The dispensing head slides along a cantilever arm; you have its upper half. Datum: rail centreline (x), front idler's axis (y, to the back), top of the arm's lower plate (z).

A 9 mm rail, 155 long, sits at z 20 from y 9 back, M3 every 20 from y 16.5. Its block is 20 wide, starts 2 above the seat, and must stop with its front at y 9. The saddle on it is 10 above the seat; on the right its lip hangs 4 lower, from x 10.3 outward, and on the left the head's plate hangs past the beam, from x −14 outward. The lower plate offers M3 screws from below at x −1, y 25, 60, 95, 130 and 181, and 2.5 mm dowels at y 42 and 155.

Between them runs a belt, z 2.5 to 8.5: left at x −9.6, right from 9.6 at the idler to 3.2 at y 219. These are its pitch lines; the teeth reach 0.95 further in. Its clamp reaches x −5.3, z 9. The idler is 24 across, top at z 10; its screw head is 9.5 across. The post supports y 167 to 195. A hand may press 50 N on the front end. 60 a year.

Rail seat and plate joint must be parallel with a belt between them, so the beam is a T milled from one piece of 6061. The web, 6 thick and 11 high, stands between the belt's runs. It sits 1 mm left of the rail because the right run leans inward; at the back about 0.9 mm remains to the teeth.

With 50 N at the front, 161 mm ahead of the post, the T bends 0.15 mm without counting the plate. Where a dowel hole and a rail screw's thread weaken almost the same section, the stress is about 21 MPa.

A shoulder 1.5 high sets the rail straight and stays 0.5 under the block. The front end rises as a 3 mm stop that meets the block at y 9, and ends 0.5 below the saddle. The web starts at y 16 to clear the idler; the flange reaches over it to y 6, just behind the axle screw's head.

The part in CadQuery (millimetres):

```python
"""Arm beam, drawn in the machine's frame: the brief's datum lies at x -11, y -50, z 111."""

import cadquery as cq

PITCH = {3: 0.5, 4: 0.7, 5: 0.8}  # metric coarse threads
PRESS = 0.02
SMALL_DOWEL = 2.5
DOWEL_DEEP = 6
MGN9 = dict(w=9, h=6.5, waist=7.4, pitch=20, sink=3.5, top=10, gap=2, wide=20, long=28.9, steel=18.9, bx=10, by=15, deep=3)
IDLER_D = 24
ARM_X = -11
ARM_Z = 106
ARM_T = 5
ARM_NOSE = -50
ARM_TOP = ARM_Z + ARM_T
BEAM_Z, BEAM_TOP, BEAM_FRONT, BEAM_W, BEAM_STOP = 122, 131, -44, 24, 3
WEB_X, WEB_T = ARM_X - 1, 6
WEB_SCREWS = [(WEB_X, y) for y in (-25, 10, 45, 80, 131)]
UPRIGHT_Y = 131
UPRIGHT_T = 28
WEB_DOWELS = [(WEB_X, y) for y in (-8, 105)]
ARM_RAIL_L, RAIL_SHOULDER = 155, 1.5
ARM_RAIL_Y = BEAM_FRONT + BEAM_STOP + ARM_RAIL_L / 2
ARM_RAIL_HOLES = [(ARM_X, ARM_RAIL_Y + (k - 3.5) * MGN9["pitch"]) for k in range(8)]
SADDLE_Z = BEAM_TOP + MGN9["top"]


def block(x0, x1, y0, y1, z0, z1):
    """A block between these faces."""
    return cq.Workplane("XY", origin=(x0, y0, z0)).box(x1 - x0, y1 - y0, z1 - z0, centered=False)


def drill(points, z, way, d, depth):
    """Cutters from height z, upwards (way 1) or downwards (way -1)."""
    return cq.Workplane("XY", origin=(0, 0, z)).pushPoints(points).circle(d / 2).extrude(way * depth)


def tap(points, z, way, d, depth):
    """Blind threads, drilled three pitches deeper."""
    return drill(points, z, way, d, depth).union(drill(points, z, way, d - PITCH[d], depth + 3 * PITCH[d]))


x0, x1, stop, back = ARM_X - BEAM_W / 2, ARM_X + BEAM_W / 2, BEAM_FRONT + BEAM_STOP, UPRIGHT_Y + UPRIGHT_T / 2
corner_r = 2.8

# seat for a 9 mm profile rail
seat = (
    cq.Workplane("XY", origin=(0, 0, BEAM_Z))
    .moveTo(x0, BEAM_FRONT)
    .lineTo(x1 - 3, BEAM_FRONT)
    .lineTo(x1 - 3, back)
    .lineTo(x0 + 3, back)
    .lineTo(x0 + 3, stop + corner_r)
    .tangentArcPoint((x0 + 3 - corner_r, stop), relative=False)
    .lineTo(x0, stop)
    .close()
    .extrude(BEAM_TOP - BEAM_Z)
)

beam = (
    block(x0, x1, BEAM_FRONT, back, BEAM_Z, BEAM_TOP - 4)
    .union(seat)
    .union(block(x0 + 3, ARM_X - MGN9["w"] / 2, stop + 12, back, BEAM_TOP, BEAM_TOP + RAIL_SHOULDER))  # the rail's datum side bears on this
    .union(block(x0, x1 - 3, BEAM_FRONT, stop, BEAM_Z, SADDLE_Z - 0.5))  # front stop
    .union(block(WEB_X - WEB_T / 2, WEB_X + WEB_T / 2, ARM_NOSE + IDLER_D / 2 + 4, back, ARM_TOP, BEAM_Z))  # the web stands between the belt's runs
    .cut(tap(ARM_RAIL_HOLES, BEAM_TOP, -1, 3, 6))
    .cut(tap(WEB_SCREWS, ARM_TOP, 1, 3, 6.5))
    .cut(drill(WEB_DOWELS, ARM_TOP, 1, SMALL_DOWEL - PRESS, DOWEL_DEEP))
)

result = beam
```
